3,000 a year. This part carries the motor of a pusher aircraft at the tail of its foam pod.

Datum: the motor's axis and the front face of its aluminium cross. The cross has four 3.2 mm holes on a 41 mm circle, on the diagonals, and is 2.5 mm thick. The motor is 35 mm across and stands behind it. Three 3.4 mm leads run forward, side by side and touching, 18.5 mm below the axis.

The pod ends 5 mm ahead of the datum as a round tail, 55 mm across, made in two halves that close from the sides. It widens forward: 23.5 mm ahead of the datum it is 62.5 mm from side to side at the axis, and 60.5 mm at 6 mm above it. At least 3 mm of foam must stay round your part. You have 30 mm of depth.

Thrust is 15 N forward and torque 0.39 N m. The motor's base may reach 90 °C. Cabin air must leave through here, and the motor must come off from outside.

Heat rules out the softer plastics, so this is PA6 with 30% glass, injection moulded. A cup suits the round tail: 48 mm across at the face, 26 mm deep, with a 2 mm wall and a 2.5 mm face. That leaves about 3.5 mm of foam outside.

Some 3,000 mm² of wall is glued to the foam. The torque is 16 N at the wall, and with 15 N of thrust the glue sees about 0.01 MPa. Two tabs at the rim, 12 mm wide and about 3 mm high, are trapped as the halves close, so the cup can't pull out. They span 55 mm where the pod is 62.5 mm wide, which leaves nearly 4 mm of foam outside their middle. At their upper corners the pod is only 60.5 mm wide, and 2.75 mm is left, which misses the 3 mm asked. The tabs must be 1 mm lower, with 2.5 for 3.5 in MOUNT_TAB: they then span 53 mm, leave 3.75 mm at those corners and still stand 2 mm out of the wall.

Four bosses, 6.4 mm across and 10 mm long, merge with the wall ahead of the cross's holes. Their 2.35 mm pilots take tapping screws from behind.

Three 9 mm vents lie between the cross's arms, and air leaves by the gap that the cross makes. A window of 14 x 10.4 mm below passes the leads. The outside widens by 1° a side toward the rim, so the moulding draws.

CAD program (OpenSCAD, mm):

```openscad
// Motor mount. A cup that closes the tail. Origin: on the motor's axis, inside its face; z points aft and y down.

$fn = 96;
eps = 0.01;

DRAFT = 0.6;
WALL = 2;
LARGE_PILOT = 2.35;
MOUNT_D = 48;
MOUNT_LONG = 26;
MOUNT_FACE = 2.5;
MOUNT_TAB = [12, 3.5];
MOUNT_BOSS = [6.4, 10];  // diameter and length
MOUNT_VENT = [9, 14];    // diameter and radius
CROSS_R = 20.5;
PHASE_R = 18.5;
PHASE_WAY = 14;  // the leads run forward from the motor's base, through a window of the mount
CUP_DRAFT = 1;

// The diameter that d grows to over a length of draft.
function drafted(d, long) = d + 2 * long * tan(DRAFT);

// Four places on the diagonals.
module cross_holes() {
    for (a = [45 : 90 : 315])
        rotate(a) translate([CROSS_R, 0, 0]) rotate(-a) children();
}

// A plug that widens downward from z = 0, with its top edge rounded.
module cup(r, long, fillet, steps = 24) {
    a = CUP_DRAFT;
    centre = r - fillet * (1 - sin(a)) / cos(a);
    rotate_extrude()
        polygon(concat(
            [[0, 0], [0, -long], [r + long * tan(a), -long]],
            [for (k = [0 : steps])
                let (t = a + (90 - a) * k / steps)
                [centre + fillet * cos(t), fillet * (sin(t) - 1)]]
        ));
}

module mount_hollow() {
    inside = MOUNT_D - 2 * WALL;
    deep = MOUNT_LONG - MOUNT_FACE;
    d = MOUNT_BOSS[0];
    long = MOUNT_BOSS[1];
    difference() {
        cup(inside / 2, deep + eps, WALL / 2);
        cross_holes()
            translate([0, 0, MOUNT_FACE - long])
                cylinder(h = long, d1 = d, d2 = drafted(d, long));
    }
}

module face_openings() {
    circle(5.5);
    for (a = [180, 270, 360])
        rotate(a) translate([MOUNT_VENT[1], 0])
            circle(d = MOUNT_VENT[0]);  // the cabin's air leaves here
    translate([0, PHASE_R - 3.3])
        offset(r = 2.5) square([PHASE_WAY - 5, 10.4 - 5], center = true);
}

rim = MOUNT_FACE - MOUNT_LONG;

difference() {
    union() {
        translate([0, 0, MOUNT_FACE]) cup(MOUNT_D / 2, MOUNT_LONG, 1.5);
        translate([0, 0, rim])
            linear_extrude(2.5)
                square([MOUNT_D + 2 * MOUNT_TAB[1], MOUNT_TAB[0]], center = true);  // tabs that the foam traps
    }
    mount_hollow();
    translate([0, 0, -eps])
        linear_extrude(MOUNT_FACE + 2 * eps) face_openings();
    cross_holes()
        translate([0, 0, MOUNT_FACE - (MOUNT_BOSS[1] - WALL)])
            cylinder(h = MOUNT_BOSS[1] - WALL + eps, d = LARGE_PILOT);
}
```
